- A zinc-plated steel lever locks the lid of a centrifuge. This part is the pivot it swings on, inside the drum.
- Datum: the drum's inner face, radius 193.5 mm, at a 3.4 mm hole through its 1.5 mm wall. Both sides can be reached during assembly.
- The lever is 2.66 mm thick with an 8 mm hole. Its near face runs 3.3 mm from the datum. It must not wander more than about 0.3 mm along the pivot.
- The chamber's wall limits the room to 12 mm from the datum.
- Motion: under 5 degrees, once out and back for each opening of the lid.
- Load: up to 150 N across the pivot when someone pulls at the locked lid.
- No oiling in service; 10 to 40 °C.
- The lever goes on after the pivot is in place. 3,000 a year.

Dry steel swinging on steel can gall, so the pivot is free-cutting brass, C360, turned in full from bar. The pressure is low: 150 N / (7.94 × 2.66 mm) = 7 MPa.

A 14 mm base, 3.1 mm thick, sets the lever's distance. On the curved drum it rests on two edges, which lift it by 0.13 mm and stop it rocking sideways. An M3 thread runs right through, and a screw from outside pulls the base against the wall.

The bearing is 7.94 mm across, 0.06 mm under the lever's hole. Beyond the lever a groove of 6 mm diameter and 0.8 mm width takes a standard 0.7 mm retaining clip, so the lever goes on last and without a special tool. The groove starts 2.86 mm from the base, which leaves the lever 0.2 mm of play, or 0.3 mm with the clip's own. The stud is 8.5 mm long and stays well clear of the chamber.

The part in build123d (millimetres):

```python
"""Latch stud."""

from build123d import *

THICK = 2.66
ROD_D = 8
GROOVE_D = 6
GROOVE_W = 0.8
STUD_D = 14
STUD_BASE = 3.1
STUD_L = 8.5
STUD_GROOVE = STUD_BASE + THICK + 0.2


def outline(corners):
    """A face from corners (x, y) or (x, y, radius)."""
    with BuildSketch() as sketch:
        Polygon(*[c[:2] for c in corners], align=None)
        for x, y, radius in (c for c in corners if len(c) > 2 and c[2]):
            fillet(sketch.vertices().sort_by_distance((x, y, 0))[0], radius)
    return sketch.sketch


def turned(corners):
    """A solid about z from corners (r, z) or (r, z, radius)."""
    with BuildPart() as body:
        with BuildSketch(Plane.XZ):
            add(outline(corners))
        revolve(axis=Axis.Z)
    return body.part


r = ROD_D / 2 - 0.03

result = turned([(1.5, 0), (STUD_D / 2, 0), (STUD_D / 2, STUD_BASE), (r, STUD_BASE), (r, STUD_GROOVE), (GROOVE_D / 2, STUD_GROOVE),
               (GROOVE_D / 2, STUD_GROOVE + GROOVE_W), (r, STUD_GROOVE + GROOVE_W), (r, STUD_L), (1.5, STUD_L)])
```
